Please design the door over the 19-inch rack at the front of a floor-standing laboratory cabinet; 40 a year. Measure out from the posts' front face, sideways from the middle, and up from the plinth's top.

- Outline, to match the panels above and below: 710 mm wide, sides 75 deep, then slanting corners to a flat front 130 out and 532 wide. The panel above starts at 649.
- Continuous hinge, 630 long: pin 6 out and 353 to the left. Its leaf lies inside the door's left side, up to 36 out. Swing 120°, by hand.
- Magnetic catch, 40 N: face 13 out, 16 wide, centred 337 to the right and 504 up.
- Pocket pull: opening 30 wide and 90 high, centred 215 to the right and 504 up.
- Separate plates close the head and foot.

Cables hang up to 60 in front of the posts. The room is dry.

The outline is given, so the question is how to make it from few pieces. I use one 1.5 mm sheet of DC01, laser-cut, bent five times and powder coated. Forty a year would not pay for a press tool. Steel also gives the magnet something to hold; aluminium would not.

The sides and slanting corners stiffen the tall sheet, so it needs no inner frame. At 641 mm high it leaves 4 mm above and below.

The right side ends in a flange turned inward, 28 mm wide, with its back 13 mm from the posts. It spans 327 to 355 mm from the middle and so covers the whole magnet, which lies between 329 and 345. It also stiffens the free edge. The left side stays plain and overlaps the hinge's leaf by 36 − 13 = 23 mm.

The pull's opening ends 230 mm from the middle, on the flat front. Inside, 68 mm remain in front of the cables.

CAD program (FreeCAD, mm):

```python
"""Rack door. Its foot is z = 0, 4 above the plinth's top; x = 0 is the posts' front face."""

import math
import FreeCAD as App
import Part
from FreeCAD import Vector

WIDTH = 710
SIDE_Y = WIDTH / 2
SKIN = 1.5
FASCIA_SIDE, FASCIA_OUT, FASCIA_FLAT = 75, 130, 266
RACK_DOOR_H = 641
RACK_DOOR_BACK = 13
PULL_Y, PULL_UP, PULL_HOLE = 215, 500, (30, 90)
UP = Vector(0, 0, 1)


def outline(points):
    """A face through (u, v, r) corners, rounded where r is not zero."""
    corners = [Vector(u, v, 0) for u, v, r in points]
    bends = []
    for i, corner in enumerate(corners):
        r = points[i][2]
        if not r:
            bends.append((corner, None, corner))
            continue
        back = (corners[i - 1] - corner).normalize()
        ahead = (corners[(i + 1) % len(corners)] - corner).normalize()
        half = back.getAngle(ahead) / 2
        reach = r / math.tan(half)
        middle = corner + (back + ahead).normalize() * (r / math.sin(half) - r)
        bends.append((corner + back * reach, middle, corner + ahead * reach))

    edges = []
    for i, (start, middle, end) in enumerate(bends):
        edges.append(Part.LineSegment(bends[i - 1][2], start).toShape())
        if middle is not None:
            edges.append(Part.Arc(start, middle, end).toShape())
    return Part.Face(Part.Wire(edges))


def beside(line, gap, radius):
    """The line that runs gap to the left of a line whose bends, all to the left, have that radius."""
    ways = [(b - a).normalize() for a, b in zip(line, line[1:])]
    points = []
    for point, a, b in zip(line, ways[:1] + ways, ways + ways[-1:]):
        spot = point + UP.cross(a + b) * (gap / (1 + a.dot(b)))
        points.append((spot.x, spot.y, radius - gap if a.cross(b).z > 1e-6 else 0))
    return points


def folded(line, t):
    """The section of sheet along its middle line; the inside radius is one thickness."""
    radius = t + t / 2
    return outline(beside(line, -t / 2, radius) + beside(line, t / 2, radius)[::-1])


def make_rack_door():
    # The middle of the sheet, seen from above
    side, out = SIDE_Y - SKIN / 2, FASCIA_OUT - SKIN / 2
    line = [
        Vector(RACK_DOOR_BACK, -side, 0),
        Vector(FASCIA_SIDE, -side, 0),
        Vector(out, -FASCIA_FLAT, 0),
        Vector(out, FASCIA_FLAT, 0),
        Vector(FASCIA_SIDE, side, 0),
        Vector(RACK_DOOR_BACK + SKIN / 2, side, 0),
        Vector(RACK_DOOR_BACK + SKIN / 2, SIDE_Y - 28, 0),
    ]
    door = folded(line, SKIN).extrude(UP * RACK_DOOR_H)

    width, height = PULL_HOLE
    corner = Vector(FASCIA_OUT - 2 * SKIN, PULL_Y - width / 2, PULL_UP - height / 2)
    return door.cut(Part.makeBox(3 * SKIN, width, height, corner))


result = make_rack_door()
Part.show(result)
```
